A small camera tilts on two identical half axles, one on each side of its mount, so 40 are needed a year. Measured outward from the mount's side, where a 6 mm reamed hole runs through a 7.4 mm wall with the camera just behind, each axle runs in a ball bearing of 6 mm bore from 20.4 to 25.4 mm, and on one side it also turns a potentiometer with a D-shaped bore, 6.04 mm and 4.54 mm over the flat, from 26.9 to 31.9 mm. On the other side a gearwheel with an 8.1 mm bore is screwed to the mount and centred on the axle over the first 15 mm; the gear loads that bearing with about 22 N, in dry air.

Apart from one flat everything here is concentric, so it is turned, and from bright 8 mm stainless 316 bar the middle needs no cut: it already fits the gearwheel's 8.1 mm bore.

The inner end is 6.03 mm for a press fit in the 6 mm hole and 7 mm long, which keeps it 0.4 mm inside the wall, clear of the camera. The 8 mm middle is 20.2 mm long. Its shoulder stops 0.2 mm before the bearing, so small errors in the mount and bracket don't preload the balls. The outer 12 mm is 6 mm in diameter. A flat that leaves 4.5 mm starts just past the bearing and drives the potentiometer. I mill it on both axles, so one piece serves both sides. The gear's 22 N, about 23 mm from the mount, bends the pressed end with 0.5 N m, or 24 MPa.

CAD program (build123d, mm):

```python
"""Stub axle. Pressed into the mount at -z; the flat at its end turns the potentiometer."""

from build123d import *

LEAD = 0.5  # lead-in chamfer
MOUNT_HALF = 22
CHEEK_X = 43.5
TILT_BEARING = 6, 13, 5, 15, 1.1  # F686: bore, outside, width, flange, its thickness
AXLE_D, AXLE_SEAT, AXLE_OUT, AXLE_FLAT = 8, 7, 12, 4.5


def outline(*points, plane=Plane.XY):
    """A face through (x, y) or (x, y, corner)."""
    with BuildSketch(plane) as face:
        with BuildLine():
            Polyline(*[p[:2] for p in points], close=True)
        make_face()
        for x, y, corner in (p for p in points if len(p) > 2):
            vertex = face.vertices().sort_by_distance((x, y, 0))[0]
            if isinstance(corner, tuple):
                fillet(vertex, corner[1])
            else:
                chamfer(vertex, corner)
    return face.sketch


def turned(*points):
    """The half section of a round piece, through (diameter, z) or (diameter, z, corner)."""
    return outline(*[(d / 2, *rest) for d, *rest in points], plane=Plane.XZ)


AXLE_L = CHEEK_X - TILT_BEARING[4] - MOUNT_HALF - 0.2  # stops 0.2 before the bearing, for small errors in the mount and bracket

d = TILT_BEARING[0]
with BuildPart() as axle:
    revolve(turned((0, -AXLE_SEAT), (d + 0.03, -AXLE_SEAT, LEAD), (d + 0.03, 0), (AXLE_D, 0), (AXLE_D, AXLE_L), (d, AXLE_L), (d, AXLE_L + AXLE_OUT, LEAD), (0, AXLE_L + AXLE_OUT)), Axis.Z)
    with Locations((0, AXLE_FLAT - d / 2, AXLE_L + TILT_BEARING[2] + 0.5)):
        Box(d, d, AXLE_OUT, align=(Align.CENTER, Align.MIN, Align.MIN), mode=Mode.SUBTRACT)

result = axle.part
```
